Inside a tubular pressure housing, one end cap has to carry a circuit board and a heat-sink assembly, so that everything draws out with the cap. Measure from the cap's inner face and the tube's axis. The cap has two M4 threads 19 mm either side of the axis, at its height, a 20 mm tether entry in the middle and leads entering all round. The board has M3 holes on 48 by 50 mm, centred 43 mm in, and stands on 5 mm spacers 13 mm below the axis. The heat sink has two M3 threads on the centre line, 77 and 85 mm in, in a face 16.5 mm below the axis; from 92 mm in, it stands higher than that face. It must shift 0.5 mm up or down to meet the tube wall. It weighs about 1.4 kg, centred 172 mm in. A ring of 84 mm bore slides over the tray. The air is dry; 40 a year.

The tray is a flat shelf with feet on the cap, which a laser and a press brake make from one 3 mm sheet of 5052-H32 aluminium with no tooling of its own.

The shelf is 60 mm wide, and its lower corners lie 34 mm from the axis, so the 84 mm ring passes with 8 mm to spare. Two tabs 12 mm wide are bent up to the M4 screws. They leave 26 mm free between them for the tether's leads, and the shelf itself stops 14 mm short of the cap so that the other leads can turn.

Drawn out, the heat sink hangs from the tabs: 1.4 × 9.81 × 172 = 2,360 N mm on 36 mm³ gives 66 MPa, well below the sheet's yield of about 190 MPa. The board's holes are tapped in the sheet. The heat sink's two holes are 4.5 mm clear, for shoulder screws that let it move without bending the tray.

The model, in CadQuery:

```python
"""Power tray. y runs along the tube's axis from the middle of the tube, and the cap's inner face is at y = 146; z is up."""

import cadquery as cq

CLEAR = {3: 3.4, 4: 4.5, 5: 5.5, 6: 6.6, 8: 9}
TUBE_L = 280
FLANGE_T = 10
CAP_SPIGOT = 4
CAP_Y = TUBE_L / 2 + FLANGE_T
CAP_INSIDE = CAP_Y - CAP_SPIGOT
TRAY_T, TRAY_TOP, TRAY_BEND, TRAY_NECK = 3, -13, 4, 132
POWER_TRAY = dict(width=60, tip=55, tabs=[(-19, 12), (19, 12)], tab_end=7, screws=[(-19, 0), (19, 0)])
INLET_Y = 103
INLET_HOLES = (48, 50)
LEDGE_SCREWS = [(0, 61), (0, 69)]
TRAY_UNDER = TRAY_TOP - TRAY_T


def tray_plan(spec):
    return (
        cq.Workplane("XY", origin=(0, (spec["tip"] + TRAY_NECK) / 2, TRAY_UNDER))
        .rect(spec["width"], TRAY_NECK - spec["tip"])
        .extrude(TRAY_T)
        .edges("|Z")
        .fillet(3)
    )


def tab(x, width, tab_end):
    outer_bend = TRAY_BEND + TRAY_T
    inside = CAP_INSIDE - TRAY_T
    return (
        cq.Workplane("YZ", origin=(x, 0, 0))
        .moveTo(TRAY_NECK, TRAY_UNDER)
        .lineTo(CAP_INSIDE - outer_bend, TRAY_UNDER)
        .tangentArcPoint((CAP_INSIDE, TRAY_UNDER + outer_bend), relative=False)
        .lineTo(CAP_INSIDE, tab_end)
        .lineTo(inside, tab_end)
        .lineTo(inside, TRAY_TOP + TRAY_BEND)
        .tangentArcPoint((inside - TRAY_BEND, TRAY_TOP), relative=False)
        .lineTo(TRAY_NECK, TRAY_TOP)
        .close()
        .extrude(width / 2, both=True)
    )


sheet = tray_plan(POWER_TRAY)
for x, width in POWER_TRAY["tabs"]:
    sheet = sheet.union(tab(x, width, POWER_TRAY["tab_end"]))

result = (
    sheet
    .copyWorkplane(cq.Workplane("XY", origin=(0, INLET_Y, TRAY_TOP)))
    .rarray(*INLET_HOLES, 2, 2)
    .hole(3, TRAY_T)
    .copyWorkplane(cq.Workplane("XY", origin=(0, 0, TRAY_TOP)))
    .pushPoints(LEDGE_SCREWS)
    .hole(CLEAR[4], TRAY_T)
    .copyWorkplane(cq.Workplane("XZ", origin=(0, CAP_INSIDE - TRAY_T, 0)))
    .pushPoints(POWER_TRAY["screws"])
    .hole(CLEAR[4], TRAY_T)
)
```
